- Straight track for the chain rollers of a scraper conveyor, from a bolted joint to the start of a bend: 2,158 mm.
- Three on each side. Running faces, below the trough's rim: 93 mm facing up, 180 mm facing down, 219 mm facing up. The last lies on the floor, whose top is 229 mm down; the others stand out from the side wall.
- Rollers: 36 mm diameter, 20 mm wide, centred 27 mm from the wall, moving at 20 mm/s.
- Room: 45 mm from the wall, where the scrapers' lugs pass.
- At the joint a 4 mm gap separates it from the next rail, and the two may not line up exactly.
- Jam: 6.35 kN on a scraper's edge, 27 mm below the pins, tilts a link with rollers 63 mm apart. If one chain takes it all, that is 6.35 x 27 / 63 = 2.7 kN a roller.
- Coolant with abrasive fines. 360 a year.

Six places, one piece: every position needs the same length and the same running face, so I use one rail turned over or end for end. It is sawn from 40 x 10 mm flat bar in S355, which resists the rollers better than S235. It stays unpainted, since the rollers would only grind paint into the coolant.

The 40 mm width carries the roller's full 20 mm and goes 3 mm past it, yet leaves 5 mm to the passing lugs. The 10 mm thickness fills the height between floor and lowest running face.

The rails on the wall are ledges. A jammed roller bends one with 2.7 kN x 27 mm = 73 N m. If only 40 mm of its length carried that, the stress would be 73,000 / (40 x 10² / 6) = 110 MPa.

One end has a ground ramp, 2 mm deep at 10 degrees. It faces the oncoming rollers, so they climb a misfit between rails instead of striking an edge.

CAD program (OpenSCAD, mm):

```openscad
// Middle rail. Its running face lies on z = 0, not at its depth below the rim, and faces up; the ramp is at y = 0.

$fn = 96;

JOINT_Y = 2420;
JOINT_GAP = 4;
MIDDLE_Y = JOINT_Y + JOINT_GAP / 2;
BEND_Y = 4580;
MIDDLE_L = BEND_Y - MIDDLE_Y;
RAIL_W = 40;
RAIL_T = 10;
LEAD_IN = 2;
LEAD_ANGLE = 10;

module side_view(length) {
    polygon([
        [0, -LEAD_IN],
        [0, -RAIL_T],
        [length, -RAIL_T],
        [length, 0],
        [LEAD_IN / tan(LEAD_ANGLE), 0]
    ]);
}

module bar(length) {
    rotate([90, 0, 90])
        linear_extrude(height = RAIL_W, center = true)
            side_view(length);
}

bar(MIDDLE_L);
```
